Design the target that tells a carriage's limit switch that the end of travel is near. There is one on top of the beam at each end of the carriage's travel, 120 a year.

The switch is inductive, 18 mm across, and looks straight down from 30 mm above the beam's painted steel top. It senses steel up to 8 mm away and should be set at 5 mm. The carriage arrives at 1 m/s and needs 120 mm to stop under power. After that comes a buffer with 50 mm of stroke, and the signal must hold until the buffer is fully pressed in.

Beside the switch's path, a rail's bar begins 17 mm from the switch axis. The rail's blocks pass over that strip 29 mm above the beam. On the other side, the gear rack's bar begins 13.5 mm from the switch axis. Both bars are welded on first and stand 22 mm high. The part sees dust but no load.

A sawn piece of 20 x 25 mm steel bar is enough, because the switch only needs a flat face at the right height. Standing 25 mm high, it leaves the 5 mm sensing gap and stays 4 mm below the passing blocks. At 20 mm wide it covers the 18 mm switch face and keeps 7 mm from the rail's bar and 3.5 mm from the rack's.

Length is the real choice. The cam starts 140 mm before the buffer touches, which gives the 120 mm stop a margin of 20 mm. It runs on 60 mm past that point, 10 mm more than the buffer's stroke, so the signal can't drop out at the very end. Together that is 200 mm.

It has no holes. It is welded to the beam's top across its two ends, because a torch can't reach down between it and the bars, and painted with the beam.

CAD program (build123d, mm):

```python
"""Traverse cam. The origin is the middle of the bar; X runs along the beam, Z points up, and the beam's top is at z = -12.5."""

from build123d import *

def flat_bar(w, h):
    return {"type": "rect", "w": w, "h": h}


X_CAM = flat_bar(20, 25)
X_CAM_LENGTH = 200


def profile(section, less=0):
    """A stock section across X; less is taken off its top."""
    kind = section["type"]
    with BuildSketch(Plane.YZ) as sketch:
        if kind == "box":
            RectangleRounded(section["w"], section["h"], section["r"])
            offset(amount=-section["wall"], mode=Mode.SUBTRACT)
        elif kind == "rect":
            with Locations((0, -less / 2)):
                Rectangle(section["w"], section["h"] - less)
        elif kind == "channel":
            Rectangle(section["w"], section["h"], align=(Align.CENTER, Align.MIN))
            with Locations((0, section["wall"])):
                Rectangle(section["w"] - 2 * section["wall"], section["h"], align=(Align.CENTER, Align.MIN), mode=Mode.SUBTRACT)
        else:
            Circle(section["d"] / 2)
            if kind == "tube":
                Circle(section["d"] / 2 - section["wall"], mode=Mode.SUBTRACT)
    return sketch.sketch


def bar(section, length, less=0):
    extrude(profile(section, less), amount=length / 2, both=True)


section = X_CAM
length = X_CAM_LENGTH

with BuildPart() as piece:
    bar(section, length)

result = piece.part
```
